Design the clamp that holds an aerial on a drone's arm. Two are used on each aircraft: one carries a mast with a satellite receiver, the other a whip antenna.

- The arm is a horizontal aluminium tube, 40 mm outside, 1.5 mm wall. It must not be drilled.
- The aerial stands upright over the tube's axis, on an M6 stud 8 mm long. Its foot is up to 12 mm across and needs a flat seat 34 mm above the axis.
- The receiver weighs 45 g, with its base 125 mm above the tube's axis. It may be knocked by hand.
- Along the tube, measured from the stud, there is free room for 8 mm toward the body and 19 mm outward.
- The clamp is pushed on from the tube's end, turned upright and then fixed.
- Outdoors, in spray and vibration. 1,000 a year.

Because the tube may not be drilled, friction must hold the aerial upright. A slit ring does this with one screw. It is milled from 6061 as a constant profile, 12 mm wide, which fits the 8 mm of room on the body's side with 2 mm to spare and just spans the 12 mm foot along the tube.

The ring is 46 mm outside on a 40 mm bore, so its 3 mm wall can close on the tube. Below it hangs a lug, 13 mm wide, with a 1.5 mm slit. An M4 screw crosses the lug 27 mm below the axis, where its 7.5 mm spot face cuts into the fillet but not the ring. The far half of the lug is tapped, so no nut is needed.

On top a boss rises to 34 mm. It is 13 mm wide across the tube, but its 1 mm edge radii leave 11 mm of flat, so the 12 mm foot overhangs the flat by 0.5 mm on each side. About 96% of the foot's face still bears, which is enough. Its M6 thread runs 14 mm down to the bore, so an 8 mm stud stops 6 mm short of the tube. Fillets of 5.2 mm blend lug and boss into the ring.

CAD program (build123d, mm):

```python
"""Mast clamp."""

import math
from build123d import *

CLEAR = {3: 3.4, 4: 4.5, 5: 5.5}  # ISO 273 clearance holes
SLIT = 1.5
LUG_W, LUG_FILLET, SPOT_D = 13, 5.2, 7.5
INNER_D = 40
MAST_CLAMP_W = 12
MAST_CLAMP_D = 46
MAST_BOSS_H = 34
MAST_LUG_DROP = 32
MAST_PINCH_DROP = 27
UP = (0, 0, 1)
ON_BASE = (Align.CENTER, Align.CENTER, Align.MIN)


def rod(at, along, d, length, mode=Mode.ADD, draft=0):
    with Locations(Plane(at, z_dir=along)):
        if draft:
            Cone(d / 2, d / 2 - length * math.tan(math.radians(draft)), length, align=ON_BASE, mode=mode)
        else:
            Cylinder(d / 2, length, align=ON_BASE, mode=mode)


def hole(at, along, d, depth, draft=0):
    rod(at, along, d, depth, Mode.SUBTRACT, draft)


def block(x, y, z, mode=Mode.ADD):
    with Locations((x[0], y[0], z[0])):
        Box(x[1] - x[0], y[1] - y[0], z[1] - z[0], align=(Align.MIN,) * 3, mode=mode)


def lugged_ring(d, down, up=0, blend=LUG_FILLET, plane=Plane.XY):
    """A clamp's outline: a round with a pinch lug below it, and perhaps a boss above."""
    with BuildSketch(plane) as sketch:
        Circle(d / 2)
        with Locations((0, (up - down) / 2)):
            RectangleRounded(LUG_W, up + down, 1)
        fillet([v for v in sketch.vertices() if abs(abs(v.X) - LUG_W / 2) < 1e-6 and abs(v.Y) < d / 2], blend)
    return sketch.sketch


def pinch_hole(x, z, d=4):
    """Across a lug, from +y: a spot face, clearance as far as the slit, and thread beyond it."""
    hole((x, LUG_W / 2, z), (0, 1, 0), SPOT_D, 30)
    hole((x, 0, z), (0, 1, 0), CLEAR[d], LUG_W)
    hole((x, 0, z), (0, -1, 0), d, LUG_W)


def mast_clamp_section():
    return lugged_ring(MAST_CLAMP_D, MAST_LUG_DROP, MAST_BOSS_H, plane=Plane.YZ)


with BuildPart() as part:
    extrude(mast_clamp_section(), MAST_CLAMP_W / 2, both=True)
    hole((-MAST_CLAMP_W, 0, 0), (1, 0, 0), INNER_D, 2 * MAST_CLAMP_W)
    block((-MAST_CLAMP_W, MAST_CLAMP_W), (-SLIT / 2, SLIT / 2), (-MAST_LUG_DROP, 0), Mode.SUBTRACT)
    pinch_hole(0, -MAST_PINCH_DROP)
    hole((0, 0, 0), UP, 6, MAST_BOSS_H)

result = part.part
```
